House a small video camera that tilts in the nose of a racing quadcopter. The datum is where the lens axis crosses the tilt axis; distances run forward.

- Supports on both sides have their faces 14 mm from the lens axis. An M2 screw through each, on the tilt axis, clamps the case and is loosened often.
- Camera board: 21.4 mm square, front face at -1.9 mm, sensor 11 mm square and 2.6 mm high, screw holes at ±8.7 mm.
- A back cover, its inner face at -3.6 mm, closes the case. Its posts press on the board's rear face at -2.9 mm, with four 1.7 mm screws that reach +2 mm.
- Lens: M12 x 0.5, threaded from +6 to +19 mm, with a 15.8 mm lock ring.
- Fixed 2.5 mm pins, 6.5 mm below the tilt axis, reach 0.9 mm inside the supports. They must stop the case when level. At 40 degrees nose up they meet side lugs on the back cover, and must clear the case all the way there.
- The base lies 14 mm below the axis; the roof edge is 16 mm from it.
- 2,000 a year.

A hollow box with bosses on several sides suits moulding, and ABS is light and takes a tapped lens thread. The case is 25 mm square with 1.5 mm walls and 1 degree of draft. Its front is a dome of 21 mm radius, which trims the corners to a 15 mm sweep, inside the roof's 16.

The dome ends in a flat nose at +11.5 mm, where the lock ring bears. A collar behind it gives the lens 4.5 mm of thread, nine turns, tapped after moulding.

The pivot screws are loosened often, so they run in M2 brass inserts moulded into side bosses. A lug on each boss reaches down in front of the pin and meets it when the camera is level.

Four corner bosses seat the board at -1.9 mm and hold 1.4 mm pilot holes. The rim ends at -3.3 mm, short of the cover, so the screws clamp the board.

The model, in build123d:

```python
"""Camera case. The origin is the brief's datum; z runs forward along the lens, and y is up when the camera is level."""

import functools
import math
from build123d import *

SIDES = (-1, 1)
M25 = 2.5
POST_IN = 14
STOP_ARM = 6.5  # from the tilt axis down to the fixed pins, which end the tilt
TILT_MAX = 40
CASE_W, CASE_R, CASE_WALL, CASE_RIM, CASE_DRAFT = 25, 2, 1.5, -3.3, 1
DOME_R, DOME_BLEND, DOME_NOSE, NOSE_D, NOSE_FROM = 21, 1.6, 11.5, 15, 7
BOSS_FRONT, LUG_DROP = 3.7, 8
BOSS_HALF = round(STOP_ARM * math.cos(math.radians(TILT_MAX)) - M25 / 2, 2)
INSERT_D, INSERT_L = 3, 3  # M2 threaded insert
CASE_SCREW_AT = 8.7
CASE_PILOT = 1.4
CASE_BOSS_D = 3.8
CASE_PILOT_END = 3.5
CCD_Z = -2.9
CCD_T = 1
CCD_SEAT = CCD_Z + CCD_T
LENS_THREAD = 12


def outline(corners):
    """A face from corners (x, y) or (x, y, radius)."""
    face = Face(Wire.make_polygon([c[:2] for c in corners]))
    for radius in sorted({c[2] for c in corners if len(c) == 3}):
        vertices = face.vertices()
        face = face.fillet_2d(radius, [min(vertices, key=lambda v: math.dist((v.X, v.Y), c[:2])) for c in corners if c[2:] == (radius,)])
    return face if face.normal_at().Z > 0 else -face


CASE_SCREWS = [(x * CASE_SCREW_AT, y * CASE_SCREW_AT) for x in SIDES for y in SIDES]


@functools.cache
def domed_box(inset, low):
    """The case's outer form, or with inset the room in it: a drafted square that runs into a dome."""
    centre = DOME_NOSE - math.sqrt(DOME_R ** 2 - (NOSE_D / 2) ** 2)
    with BuildPart(mode=Mode.PRIVATE) as form:
        with BuildSketch(Plane.XY.offset(low)):
            RectangleRounded(CASE_W - 2 * inset, CASE_W - 2 * inset, CASE_R - inset / 2)
        extrude(amount=DOME_NOSE - inset - low, taper=CASE_DRAFT)
        with Locations((0, 0, centre)):
            Sphere(DOME_R - inset, mode=Mode.INTERSECT)
        if not inset:
            fillet(form.faces().filter_by(GeomType.SPHERE).edges().filter_by(lambda e: all(math.hypot((e @ t).X, (e @ t).Y) > NOSE_D / 2 + 1 for t in (0, 1))),
                   DOME_BLEND)
    return form.part


def boss_corners():
    """A side boss in y and z. The fixed pin meets its lug when the camera is level."""
    return [(BOSS_HALF, CASE_RIM), (BOSS_HALF, BOSS_FRONT, 2), (-LUG_DROP, BOSS_FRONT, 1), (-LUG_DROP, M25 / 2), (-BOSS_HALF, M25 / 2), (-BOSS_HALF, CASE_RIM)]


@functools.cache
def case_room():
    """The hollow of the case, less the lens's collar and the four corner bosses that seat the board."""
    reach = CASE_W / 2 - CASE_SCREW_AT + CASE_BOSS_D / 2
    with BuildPart(mode=Mode.PRIVATE) as room:
        add(domed_box(CASE_WALL, CASE_RIM))
        with BuildSketch(Plane.XY.offset(NOSE_FROM)):
            Circle(NOSE_D / 2)
        extrude(amount=DOME_NOSE - NOSE_FROM, taper=-CASE_DRAFT, mode=Mode.SUBTRACT)
        with BuildSketch(Plane.XY.offset(CCD_SEAT)):
            with GridLocations(CASE_W, CASE_W, 2, 2):
                RectangleRounded(2 * reach, 2 * reach, CASE_BOSS_D / 2)
        extrude(amount=DOME_NOSE - CCD_SEAT, taper=-CASE_DRAFT, mode=Mode.SUBTRACT)
    return room.part


def pilot_hole():
    deep = CASE_PILOT_END - CCD_SEAT
    return Solid.make_cone(CASE_PILOT / 2, CASE_PILOT / 2 - deep * math.tan(math.radians(CASE_DRAFT)), deep)


@functools.cache
def make_camera_case():
    with BuildPart() as case:
        add(domed_box(0, CASE_RIM))
        boss = extrude(Plane.YZ.offset(POST_IN) * outline(boss_corners()), amount=INSERT_L - CASE_WALL / 2, dir=(-1, 0, 0))
        mirror(boss, Plane.YZ)
        add(case_room(), mode=Mode.SUBTRACT)
        Hole(LENS_THREAD / 2)
        Cylinder(INSERT_D / 2, 2 * POST_IN, rotation=(0, 90, 0), mode=Mode.SUBTRACT)
        with Locations(*[(x, y, CCD_SEAT) for x, y in CASE_SCREWS]):
            add(pilot_hole(), mode=Mode.SUBTRACT)
    return case.part


result = make_camera_case()
```
